We need the outer half of a cable anchor, 800,000 a year, that clamps aramid yarn and a cable jacket onto a brass post and holds a 50 N pull. Counting from the end of the plug's plastic spigot, the post is 2.8 mm in diameter to 3.6 mm, with a groove 2.3 mm in diameter from 1.3 to 2.4 mm. It then narrows to a 1.65 mm tail that runs from 4.2 to 7.2 mm inside the jacket. The jacket is 2.0 mm outside with a 0.3 mm wall, about 2.2 mm where the tail stretches it. A heat-shrink sleeve with a 0.2 mm wall must grip the anchor's rear part, and a boot covers everything with a bore that narrows from 3.8 mm at the datum to 3.4 mm at 9 mm.

Yarn and jacket need different diameters, so one brass sleeve has two steps. It is cold-formed with a 0.3 mm wall, then annealed so that it closes without cracking. Open bores of 3.2 and 2.4 mm pass over the yarn and the stretched jacket.

Crimped, the wide end closes to 2.88 mm, which traps the yarn on the post. A bead, 0.15 mm deep, presses it into the groove, so the yarn has to bend before it can slip. Beside the bead the outside is 3.53 mm, within the boot's bore.

The neck closes to 2.05 mm and squeezes the jacket from 0.3 to 0.2 mm against the tail. Towards the tail's end it opens again to 2.4 mm, so no edge bites where nothing backs the jacket. That open end, 3.0 mm outside, is also a ridge that the shrink sleeve grips behind. The whole is 9 mm long.

The part in FreeCAD (millimetres):

```python
"""Crimp sleeve. As crimped: closed on the yarn, with a bead in the post's groove, and on the jacket."""

import FreeCAD as App
import Part
from FreeCAD import Vector
from math import sqrt

CHAMFER = 0.2
SPIGOT_LENGTH = 2.5
POST_Y = 19.9
POST_D = 2.8
KNURL_LENGTH = 6.7
TAIL_D = 1.65
TAIL_LENGTH = 3
YARN_GROOVE = 4.4
GROOVE_WIDTH = 1.1
CRIMP_BORE, NECK_BORE, CRIMP_WALL, CRIMP_LENGTH, BEAD = 3.2, 2.4, 0.3, 9, 0.15  # before crimping
YARN, JACKET_CRIMPED = 0.04, 0.2  # as the crimp squeezes them; the jacket's wall is 0.3
CLIP_Y = 14.5
CLIP_LENGTH = 6
TAIL_Z = KNURL_LENGTH + (POST_D - TAIL_D) / 2
POST_LENGTH = TAIL_Z + TAIL_LENGTH
JACKET_Y = POST_Y + TAIL_Z
BOOT_Y = CLIP_Y + CLIP_LENGTH
CRIMP_Y = BOOT_Y + SPIGOT_LENGTH
SLEEVE_Y = JACKET_Y + CHAMFER
STEP_Z, NECK_Z, TAIL_END_Z = POST_Y + KNURL_LENGTH + CHAMFER - CRIMP_Y, SLEEVE_Y - CRIMP_Y, POST_Y + POST_LENGTH - CRIMP_Y


def turned(outside, inside):
    """A sleeve round z, from the radii and heights of its outside and its bore."""
    points = [Vector(r, 0, z) for r, z in outside + inside[::-1]]
    profile = Part.Face(Part.makePolygon(points + points[:1]))
    return Part.makeSolid(profile.revolve(Vector(0, 0, 0), Vector(0, 0, 1), 360))


def crimped(bore, places):
    """The outside of a length of the crimp sleeve that had this bore, where it is closed to these radii."""
    return [(sqrt(r**2 + CRIMP_WALL * (bore + CRIMP_WALL)), z) for r, z in places]


def neck_bore():
    """The neck is closed on the jacket over the post's tail; its end stays wide, as a ridge for the shrink sleeve."""
    closed = TAIL_D / 2 + JACKET_CRIMPED
    return [(closed, NECK_Z), (closed, TAIL_END_Z - 2 * CHAMFER), (NECK_BORE / 2, TAIL_END_Z), (NECK_BORE / 2, CRIMP_LENGTH)]


groove, closed = POST_Y + YARN_GROOVE - CRIMP_Y, POST_D / 2 + YARN
wide = [(closed, 0), (closed, groove), (closed - BEAD, groove + 2 * BEAD), (closed - BEAD, groove + GROOVE_WIDTH - 2 * BEAD),
        (closed, groove + GROOVE_WIDTH), (closed, STEP_Z)]

result = turned(crimped(CRIMP_BORE, wide) + crimped(NECK_BORE, neck_bore()), wide + neck_bore())
Part.show(result)
```
